A robot's lower arm is a welded steel frame. On its back stands an arch, and the lifting actuator pushes up under the arch's level top member. We need the arch's rear leg, 25 a year.

Take the arm's length from its pivot, and height from its middle plane.
- The foot stands on a cross member, a 25 mm square tube with corners of 3 mm radius. Its centre is 36 mm from the pivot and its top is 12.5 mm high.
- The leg's centreline meets that of the top member at 155 mm, 240 mm high. The top member is a 25 mm square steel tube with a 2 mm wall, and is closed off from the air at its far end.
- The actuator pushes with 3.5 kN, 53 mm along the top member and 30 mm below its centreline. As the arm rises from 10 to 85 degrees off level, the push leans from 2 to 31 degrees off square, toward the arm's far end. A front leg meets the top member at 250 mm, and stands on a second cross member like the first, 412 mm from the pivot.
- The arm is painted and works in rain.

The leg joins a 25 × 2 mm square steel tube at a corner. The same tube in S355 gives a mitre whose walls meet all round, so the weld has metal on both sides everywhere. It also saves stocking another section.

Between its two points the leg is 257 mm long and leans at 62.4 degrees. The foot is cut 27.6 degrees off square, to lie flat on the cross member. The top is cut at 31.2 degrees, half the turn at the corner. Both are plain saw cuts.

The slanted foot is 28.2 mm long, on a cross member 25 mm wide. Its front and rear walls hang 1.6 mm over the rounded edges and stand at least 0.8 mm clear of them. The gaps widen to 2.5 mm at the outside. Both are filled by TIG welding with filler wire, out to the leg's outer faces, so the foot can stay a plain saw cut.

The push leans most with the arm at 85 degrees: 3.0 kN square to the arm and 1.8 kN along it. About the front leg's foot, this leg then holds (3.0 × 204 + 1.8 × 197.5) / 376 = 2.6 kN square to the arm. With both feet taken as hinges, the frame's stiffness gives it 1.8 kN along the arm as well. That makes 3.1 kN along the tube, about 18 MPa, and 1.8 × 227.5 − 2.6 × 119 = 100 Nm at the corner, about 82 MPa. Together that is 100 MPa of the 355 that the steel bears, so the section has plenty left.

A 3 mm hole halfway along the underside lets hot air out during welding. The mitre is open inside, so it vents the top member as well. With the arm raised past 28 degrees the hole faces upward, and rain would run in and stand in the foot. So it is closed with sealant once the arm is painted.

The part in build123d (millimetres):

```python
"""Arch post, drawn lying along y from the middle of its foot, with its underside toward -z; on the arm it is turned up by 62.4 degrees."""

import math
from build123d import *

TUBE, TUBE_WALL, TUBE_R, VENT = 25, 2, 3, 3
CROSS_Y = (36, 412)
ARCH = [(CROSS_Y[0], TUBE / 2), (155, 240), (250, 240), (CROSS_Y[1], TUBE / 2)]


def heading(a, b):
    return math.degrees(math.atan2(b[1] - a[1], b[0] - a[0]))


def across(y):
    """The upright plane at y; it faces the rear."""
    return Plane.XZ.offset(-y)


def level(z):
    return Plane.XY.offset(z)


def outline(corners, plane=Plane.XY):
    """A polygon; a third number rounds that corner."""
    if sum(a[0] * b[1] - a[1] * b[0] for a, b in zip(corners, [*corners[1:], corners[0]])) < 0:
        corners = corners[::-1]
    with BuildSketch(plane) as sketch:
        Polygon(*[c[:2] for c in corners], align=None)
        for c in corners:
            if len(c) > 2 and c[2]:
                fillet(sketch.vertices().sort_by_distance((*c[:2], 0))[0], c[2])
    return sketch.sketch


def oblong(u0, u1, v0, v1, plane=Plane.XY, r=0):
    return outline([(u0, v0, r), (u1, v0, r), (u1, v1, r), (u0, v1, r)], plane)


def discs(centres, diameter, plane=Plane.XY):
    with BuildSketch(plane) as sketch:
        with Locations(*centres):
            Circle(diameter / 2)
    return sketch.sketch


def cut_through(sketch):
    extrude(sketch, 1500, both=True, mode=Mode.SUBTRACT)


def holes(centres, diameter, plane=Plane.XY, reach=1500):
    """Plain holes, as far as reach to both sides of the plane."""
    extrude(discs(centres, diameter, plane), reach, both=True, mode=Mode.SUBTRACT)


ARCH_ANGLES = [heading(a, b) for a, b in zip(ARCH, ARCH[1:])]
ARCH_LENGTHS = [math.dist(a, b) for a, b in zip(ARCH, ARCH[1:])]
ARCH_MITRES = [(ARCH_ANGLES[0] - 90, ARCH_ANGLES[0] / 2), (-ARCH_ANGLES[0] / 2, -ARCH_ANGLES[2] / 2), (ARCH_ANGLES[2] / 2, 90 + ARCH_ANGLES[2])]
size = TUBE
length = ARCH_LENGTHS[0]
mitres = ARCH_MITRES[0]
vent = True

h, (lean0, lean1) = size / 2, [size * math.tan(math.radians(m)) for m in mitres]
with BuildPart() as tube:
    extrude(oblong(-h, h, -h, h, across(length + size), TUBE_R), length + 2 * size)
    cut_through(oblong(TUBE_WALL - h, h - TUBE_WALL, TUBE_WALL - h, h - TUBE_WALL, Plane.XZ, TUBE_R - TUBE_WALL))
    extrude(outline([(-lean0, -size), (length - lean1, -size), (length + lean1, size), (lean0, size)], Plane.YZ), size, both=True, mode=Mode.INTERSECT)
    if vent:
        holes([(0, length / 2)], VENT, level(-h), h)  # lets the air out in welding; closed with sealant after painting

result = tube.part
```
